One side of a robot's wrist turns on a fixed hollow pin, which you are to design. Distances run outward along the bend axis from the wrist centre.

The wrist brings a 50x72x12 ball bearing at 52 to 64 and a 56x72x8 lip seal at 66 to 74, with its lip at about 68. A reducer on the far side already locates the wrist lengthwise. The forearm's cheek has a Ø56 bore from 82 to 100 and four M5 threads on Ø78 in its outer face, at ±35° and ±105° from the forward direction. Gears begin at 105: the drive shaft's has a Ø24 hub there, is Ø64 from 107 on, and meshes with one of Ø100 whose axis lies 78 mm to the rear.

Inside, a Ø15 drive shaft turns in two 6002 bearings (32 x 9), one at each end of the pin. Take 5 kN radially at the ball bearing. Grease inside, dust outside; 400 a year.

A bearing seat, a seal track and two inner bearing seats on one axis call for a turned piece. C45 gives the seal a firm track. It is plunge-ground to Ra 0.2 to 0.8 µm, because the fine helix that turning leaves would pump grease past the lip.

The nose is Ø49.98 and slips into the ball bearing. Its shoulder starts at 64.6 mm, 0.6 mm behind that bearing, so the wrist is not located twice. The body is Ø55.9. Its 0.1 mm of play in the cheek lets it find its place in the bearing before the screws are tightened. Sealant under the flange keeps grease and dust from passing through that gap. A small lead-in ends at 65.6 mm, short of the seal's lip.

A 5 mm flange, Ø92, ends at 105 mm, where the gears begin. The screws' heads stand 5 mm beyond it, 2.75 mm outside the drive shaft's gear.

Inside are two Ø32 seats with a Ø28 bore between their shoulders. The outer seat is 0.1 mm deeper than its bearing, for end float. The body does not rest in the cheek's bore, so the flange holds the pin. There 5 kN × 42 mm bends the Ø56/32 section at about 14 MPa. Four M5 screws of grade 12.9, tightened to about 12 kN each, hold 7.2 kN by friction at 0.15.

The model, in CadQuery:

```python
"""Trunnion."""

import math
import cadquery as cq

PLAY = 0.04  # half of this comes off the diameter of the nose, which slips into its bearing
CLEARANCE = {4: 4.5, 5: 5.5, 6: 6.6, 8: 9, 10: 11, 12: 13.5, 16: 17.5, 20: 22}


def polar(radius, angle):
    return radius * math.cos(math.radians(angle)), radius * math.sin(math.radians(angle))


TRAIN_FROM = 107
GEAR_HUB = 2
FOREARM_SIDE = 100
TRUNNION_BORE = 56
TRUNNION_BOLTS = 78
TRUNNION_SCREWS = [polar(TRUNNION_BOLTS / 2, a) for a in (-105, -35, 35, 105)]
WRIST_LEFT = 74
SUPPORT_BEARING, WRIST_SEAL = (50, 72, 12), (56, 72, 8)  # 6910
SEAL_GAP = 2  # between the bearing and the seal, which is pressed in flush: the trunnion's lead-in ends short of the lip
CROSS_BEARING = (15, 32, 9)
TRUNNION_FROM = 52
TRUNNION_FLANGE = (92, TRAIN_FROM - GEAR_HUB - FOREARM_SIDE)

TRUNNION_END = FOREARM_SIDE + TRUNNION_FLANGE[1]
OUTER_SHOULDER = TRUNNION_END - CROSS_BEARING[2] - 0.1  # with the end float
SEAL_FROM = WRIST_LEFT - WRIST_SEAL[2]
TRUNNION_BODY, TRUNNION_SHOULDER = TRUNNION_BORE - 0.1, SEAL_FROM - SEAL_GAP + 0.6

CHAMFER = 0.5
nose = (SUPPORT_BEARING[0] - PLAY / 2) / 2
body = TRUNNION_BODY / 2
flange = TRUNNION_FLANGE[0] / 2
seat = CROSS_BEARING[1] / 2
bore = 28 / 2

outside = [
    (nose - CHAMFER, TRUNNION_FROM),
    (nose, TRUNNION_FROM + CHAMFER),
    (nose, TRUNNION_SHOULDER),
    (body - 0.5, TRUNNION_SHOULDER),  # lead-in for the seal
    (body, TRUNNION_SHOULDER + 1),
    (body, FOREARM_SIDE),
    (flange, FOREARM_SIDE),
    (flange, TRUNNION_END - CHAMFER),
    (flange - CHAMFER, TRUNNION_END),
]
inside = [
    (seat + CHAMFER, TRUNNION_FROM),
    (seat, TRUNNION_FROM + CHAMFER),
    (seat, TRUNNION_FROM + CROSS_BEARING[2]),
    (bore, TRUNNION_FROM + CROSS_BEARING[2]),
    (bore, OUTER_SHOULDER),
    (seat, OUTER_SHOULDER),
    (seat, TRUNNION_END - CHAMFER),
    (seat + CHAMFER, TRUNNION_END),
]

result = (
    cq.Workplane("XZ")
    .polyline(outside + inside[::-1])
    .close()
    .revolve(360, (0, 0), (0, 1))
    .faces(">Z")
    .workplane(origin=(0, 0, TRUNNION_END))
    .pushPoints(TRUNNION_SCREWS)
    .hole(CLEARANCE[5], TRUNNION_FLANGE[1] + 2)
)
```
